This part carries a belt-drive motor inside a robot's elbow and sets the belt's tension. Take the driven wheel's axis as origin, with x toward the service hatch. The motor's shaft stands at x = 39.77 mm and must move 2 mm outward to tighten and 5.5 mm inward to free the belt. The motor is 60 mm square, with a 50 mm pilot 3 mm high, a 7 mm flange and four 5.5 mm holes on a 70 mm circle. Two lugs have M5 threads at x = −4.5, y = ±22. Four cables, a loose bundle 13 mm across, pass along the origin's axis. Motor and plate leave together through the hatch, 68 mm high and centred on y = 0. Belt pull peaks near 80 N. Yearly: 300.

A flat S235 plate does this, laser-cut and then tapped in a jig. I make it 5 mm thick, because the motor's M5 screws thread straight into it and need about their own diameter; the 3 mm pilot also stays within it. The pilot hole is 50.3 mm.

The lug bolts run in 5.5 mm slots that end 5.5 mm beyond the bolts, which gives the inward travel. Their other ends are open toward the rear edge at x = −13.5. So the bolts only need loosening, and the plate slides off toward the hatch with the motor on it. At 60 mm high it passes the 68 mm opening with 4 mm each side. A notch 24 mm wide, from the rear edge to x = 11, makes way for the cables and lets the plate slide past them. Only with the belt freed is there too little room: 5.5 mm further in, the notch ends at x = 5.5 and the motor's side stands at x = 4.3, while the bundle reaches x = 6.5. The motor then pushes the cables about 2 mm aside. They lie loose and give way, but should be held clear by hand while the motor moves in. Zinc plating keeps rust off.

CAD program (CadQuery, mm):

```python
"""J4 motor plate."""

import cadquery as cq

CLEAR = {3: 3.4, 4: 4.5, 5: 5.5, 6: 6.6, 8: 9, 10: 11}
MOTOR_CIRCLE, MOTOR_M, MOTOR_PILOT = 70, 5, 50
BELT_CENTRES = 39.77
SLACKEN = 5.5

# its slots are open: it slides out through the hatch
THICK = 5
BACK = -13.5
BOLTS = -4.5
HALF = 30
SLOTS = 22
NOTCH = (11, 12)


def mirrored(half):
    """A whole outline from its upper half."""
    return [*half, *((x, -y) for x, y in half[::-1])]


J4_PLATE_OUTLINE = mirrored([
    NOTCH,
    (BACK, NOTCH[1]),
    (BACK, HALF),
    (round(BELT_CENTRES) + HALF, HALF),
])

plate = (
    cq.Workplane("XY")
    .polyline(J4_PLATE_OUTLINE)
    .close()
    .extrude(THICK)
    .edges("|Z")
    .fillet(3)
)

# motor pilot and threads
plate = (
    plate.faces(">Z")
    .workplane(origin=(BELT_CENTRES, 0, 0))
    .hole(MOTOR_PILOT + 2 * 0.15)
    .faces(">Z")
    .workplane(origin=(BELT_CENTRES, 0, 0))
    .polarArray(MOTOR_CIRCLE / 2, 45, 360, 4)
    .hole(MOTOR_M)
)

# open slots
slots = (
    cq.Workplane("XY")
    .pushPoints([(BACK, -SLOTS), (BACK, SLOTS)])
    .slot2D(2 * (BOLTS + SLACKEN - BACK) + CLEAR[5], CLEAR[5])
    .extrude(THICK)
)

result = plate.cut(slots)
```
